- The part carries a foot-mounted gearmotor that drives conveyor rollers above it by a chain.
- It lies across two rails, 80 mm wide, whose middles are 560 mm in front of and behind the conveyor's centreline (y = 0).
- Motor: 15 kg, output face at y = 460, body running toward the front. Its feet take four M10 screws at x = ±82, y = 350 and 430. Loose packing, 9 mm in all, goes under the feet and is taken out as the chain stretches. The motor's round body, up to 160 mm in diameter, reaches 5 mm lower than the feet, between y = 20 and 320.
- Chain: at y = 498, pulling up with 1,300 N.
- A chain case is held by two M8 screws at x = ±80, y = 490.
- A second motor stands 308 mm to one side.
- Screws can be reached only from above.
- 40 a year.

A flat plate of 12 mm S235, laser-cut, reaches from rail to rail and is welded there. It is 1,120 long, so each end rests on 40 mm of rail.

The chain pulls close to the rear rail, which takes about 1,230 N of it. The largest moment is at the rear foot screws: 1,230 N x 130 mm = 160 N m. Across 210 mm less two holes this gives 35 MPa. The front rail takes only some 70 N, so the plate narrows from 210 to 80 toward it.

The screws can't have nuts, so their holes are tapped: M10 for the feet and M8 for the case, with 12 mm of thread.

The width of 210 covers the feet and leaves 98 to the next plate. A slot of 330 x 70 lies under the motor, whose body sinks up to 5 mm into it once the packing is out.

The model, in build123d:

```python
"""Motor plate."""

from build123d import *

Z = Vector(0, 0, 1)
SIDES = (-1, 1)
PLATE = 12
DECK_HALF = 560
GEARMOTOR_FACE = 460
GEARMOTOR_BOLTS = [(x, y) for x in (-82, 82) for y in (-30, -110)]
CASE_FLOOR_SCREWS = [(s * 80, 490) for s in SIDES]  # on each motor plate


def plate(corners, thickness, *holes, radius=2, slots=()):
    """A flat plate with rounded corners. Holes: (diameter, points); slots: (point, length, width, angle)."""
    with BuildPart() as flat:
        with BuildSketch() as outline:
            with BuildLine():
                Polyline(*corners, close=True)
            make_face()
            fillet(outline.vertices(), radius)
            for d, points in holes:
                with Locations(*points):
                    Circle(d / 2, mode=Mode.SUBTRACT)
            for point, length, width, angle in slots:
                with Locations(point):
                    SlotOverall(length, width, rotation=angle, mode=Mode.SUBTRACT)
        extrude(amount=thickness, dir=Z)
    return flat.part


bolts = [(x, y + GEARMOTOR_FACE) for x, y in GEARMOTOR_BOLTS]
end = DECK_HALF
corners = [(-40, -end), (40, -end), (105, 250), (105, end), (-105, end), (-105, 250)]

result = plate(corners, PLATE, (10, bolts), (8, CASE_FLOOR_SCREWS), radius=5, slots=[((0, 170), 330, 70, 90)])
```
